Four small wheels drive a 650 g toy over hard indoor floors, and each needs a grip that a child can't easily roll off and that leaves no marks. The plastic rim is 19 mm in diameter and 3 mm wide, with a rib round its middle, 1 mm wide and 0.7 high; the axle should stand about 12 mm above the floor, and a gear housing lies 0.8 mm beside the rim's inner face. A pair of wheels carries 1.7 N and should pass about 15 mN m before it slips; 200,000 a year.

Slipping at 15 mN m under 1.7 N means 15 / 12 / 1.7 = 0.7 of friction, which a soft thermoplastic elastomer should give; the figure is to be tested. TPE can be injection moulded like the hard parts, without curing.

The tyre is held by stretch and shape, without glue. Its bore is moulded at 18.4 mm, so the 19 mm rim stretches it by 3%. A groove inside, the same section as the rim's rib, drops over that rib and stops the tyre from walking toward the housing. The groove is shallow enough for the soft part to strip off its core.

It is 3 mm wide, like the rim, and 24 mm outside as moulded. On the rim it grows to nearly 24.5 mm, which lifts the axle by about 0.2 mm. Twenty-four half-round notches, 0.45 mm deep, give the tread edges and leave over 1.6 mm of material above the groove.

CAD program (FreeCAD, mm):

```python
"""Tyre."""

import FreeCAD as App
import Part
from FreeCAD import Vector

WHEEL_D, WHEEL_W, RIM_D, TREADS, TYRE_STRETCH = 24, 3, 19, 24, 0.6
RIM_RIB = (1, 0.7)
AXIS = Vector(0, 0, 1)


def turned(profile):
    """A profile of (radius, height), revolved about the Z axis."""
    points = [Vector(r, 0, z) for r, z in profile]
    face = Part.Face(Part.makePolygon(points + points[:1]))
    return face.revolve(Vector(0, 0, 0), AXIS, 360)


def rim_profile(r):
    """The rim with its rib, at that radius."""
    wide, high = RIM_RIB
    return [(r, 0), (r, (WHEEL_W - wide) / 2), (r + high, (WHEEL_W - wide) / 2 + 0.2), (r + high, (WHEEL_W + wide) / 2 - 0.2), (r, (WHEEL_W + wide) / 2), (r, WHEEL_W)]


# the bore as moulded, before the rim stretches it
tyre = turned([*rim_profile((RIM_D - TYRE_STRETCH) / 2), (WHEEL_D / 2, WHEEL_W), (WHEEL_D / 2, 0)])

# the first groove lies on the seam of the outer face
groove = Part.makeCylinder(0.45, WHEEL_W, Vector(WHEEL_D / 2, 0, 0))
grooves = [groove.rotated(Vector(0, 0, 0), AXIS, i * 360 / TREADS) for i in range(TREADS)]
tyre = tyre.cut(grooves)

result = tyre.rotated(Vector(0, 0, 0), AXIS, 180 / TREADS)
Part.show(result)
```
